- Closes the outer end of a solenoid's pressure tube, guides the back of the armature and passes the coil's flux into it.
- Datum: inner face of the end wall, X outward.
- Non-magnetic tube, 22 mm outside and 18 mm inside, joined oil-tight at X -16.8.
- Armature: 17.94 mm over its plating; its back moves between X -5.8 and -1.5.
- The coil's iron surrounds this part from X -8.2 to -4.7; the coil's bore is 22.2 mm.
- Coil nut: M22 x 1.5 inside, from X 3 to 12.2; then a hole of 11.6 mm to X 14.7.
- Hand pin: 5.94 mm, 15.2 mm long, with an 8 mm head that rests on the end wall. Its O-ring slides between X 6 and 12.5.
- 160 bar of oil inside.
- One per valve, 100,000 a year.

Flux has to reach the armature through the wall, so this part is magnetic 430 stainless, which also welds to the tube. It is turned from bar, with sleeve and end wall in one piece.

The sleeve is 22 mm outside and starts with an 18 mm bore at the weld, like the tube. Welding pulls the two slightly out of line, so the sleeve is first bored to 17.6 mm and reamed to 18 mm together with the tube. The reamer stops 1 mm short of the wall, which leaves room for a 0.8 mm corner radius.

At 160 bar the 2 mm wall sees 81 MPa. The M22 thread starts 3 mm beyond the inner face, over solid metal, so it doesn't thin the sleeve.

The 6 mm pin bore has a lead-in for the O-ring. An 11 mm nose passes through the nut and ends at X 15.4, so the pin stays 0.2 mm inside.

The part in CadQuery (millimetres):

```python
"""Tube end."""

import cadquery as cq

STROKE = 4
TUBE_D = 22
TUBE_BORE = 18
TUBE_TO = 32
ROUGH_BORE, FLOOR_R, REAM_TO, WELD_SINK = 17.6, 0.8, -1, 0.4  # the bore is reamed once tube and sleeve are welded
POLE = 22
ARMATURE_L = 21
FLOAT = 0.3  # play between the armature at rest and the hand pin's head
OVERRIDE_BORE = 6
OVERRIDE_HEAD_T = 1.5
TUBE_END_X = POLE + STROKE + ARMATURE_L + FLOAT + OVERRIDE_HEAD_T
NUT_THREAD_TO = 11.4
NOSE_D, TUBE_END_L = 11, 15.4

r, seat, bore = TUBE_D / 2, TUBE_TO - TUBE_END_X, OVERRIDE_BORE / 2

result = (
    cq.Workplane("XY")
    # floor and bore of the sleeve
    .moveTo(0, bore + 0.4)
    .lineTo(0, ROUGH_BORE / 2 - FLOOR_R)
    .tangentArcPoint((-FLOOR_R, FLOOR_R))
    .lineTo(REAM_TO, ROUGH_BORE / 2)
    .lineTo(REAM_TO, TUBE_BORE / 2)
    .lineTo(seat, TUBE_BORE / 2)
    # outside, from the weld to the nose
    .lineTo(seat, r - WELD_SINK)
    .lineTo(seat + WELD_SINK, r)
    .lineTo(NUT_THREAD_TO - 1, r)
    .lineTo(NUT_THREAD_TO, r - 1)
    .lineTo(NUT_THREAD_TO, NOSE_D / 2)
    .lineTo(TUBE_END_L - 0.3, NOSE_D / 2)
    .lineTo(TUBE_END_L, NOSE_D / 2 - 0.3)
    # override bore
    .lineTo(TUBE_END_L, bore)
    .lineTo(0.7, bore)
    .close()
    .revolve(360, (0, 0, 0), (1, 0, 0))
)
```
